- The moving half of an elbow's end stop on a robot: it swings with the outer arm and meets a rubber bumper on the link at either end of travel.
- Arm, underside at height 0: a slot 20.05 mm wide and 3 deep, from 44.5 to 77.5 mm ahead of the elbow axis, with two M5 threads 11 mm apart along the arm, centred at 65 mm.
- Bumpers: 28 mm across, centred 66 mm from the elbow axis, tops at −16.
- Link: flat top at −26, which nothing may touch.
- Blow: 10 J sideways, from either side; peak force estimated at 5 kN.
- Yearly number: 400.

The block must reach past the bumpers' tops at −16 and stay off the link at −26. It ends at −23, so it overlaps the rubber by 7 mm and clears the link by 3 mm. With the 3 mm in the slot it is 26 mm high.

It is 20 mm wide, a close fit in the slot. The flanks take the sideways force, because the screws have 0.25 mm of play all round in their 5.5 mm holes. Along the arm it is 24 mm, which leaves material round both screws.

The force acts 19.5 mm below the arm. Bending there is 97,500 N mm / 1,600 mm³ = 61 MPa, far below the yield of 6061-T6. Tipping pulls each screw with about 5,000 × 21 / 10 / 2 = 5.3 kN, against some 6.4 kN of preload, so harder blows are not allowed for.

It is milled from bar with 3.5 mm corners. The screw heads sit 8 mm deep, clear of the link.

The part in OpenSCAD (millimetres):

```openscad
// Stop block, the way up it hangs: z = 0 is its lower end, 23 mm below the arm's underside.
// x = y = 0 is its middle, 65 mm ahead of the elbow axis; y runs along the arm.

$fn = 96;

clear_5 = 5.5;  // ISO 273 medium
block_size = [20, 24, 26];
block_screws = [-5.5, 5.5];
block_corner = 3.5;
block_seat = 8;
block_counterbore = 9;
eps = 0.01;

// Round holes along z, from one height to another.
module holes(places, d, start, end) {
    for (p = places)
        translate([p[0], p[1], min(start, end)])
            cylinder(d = d, h = abs(end - start));
}

difference() {
    linear_extrude(block_size[2])
        offset(r = block_corner)
            square([block_size[0] - 2 * block_corner, block_size[1] - 2 * block_corner], center = true);
    holes([for (y = block_screws) [0, y]], clear_5, -eps, block_size[2] + eps);
    holes([for (y = block_screws) [0, y]], block_counterbore, -eps, block_seat);
}
```
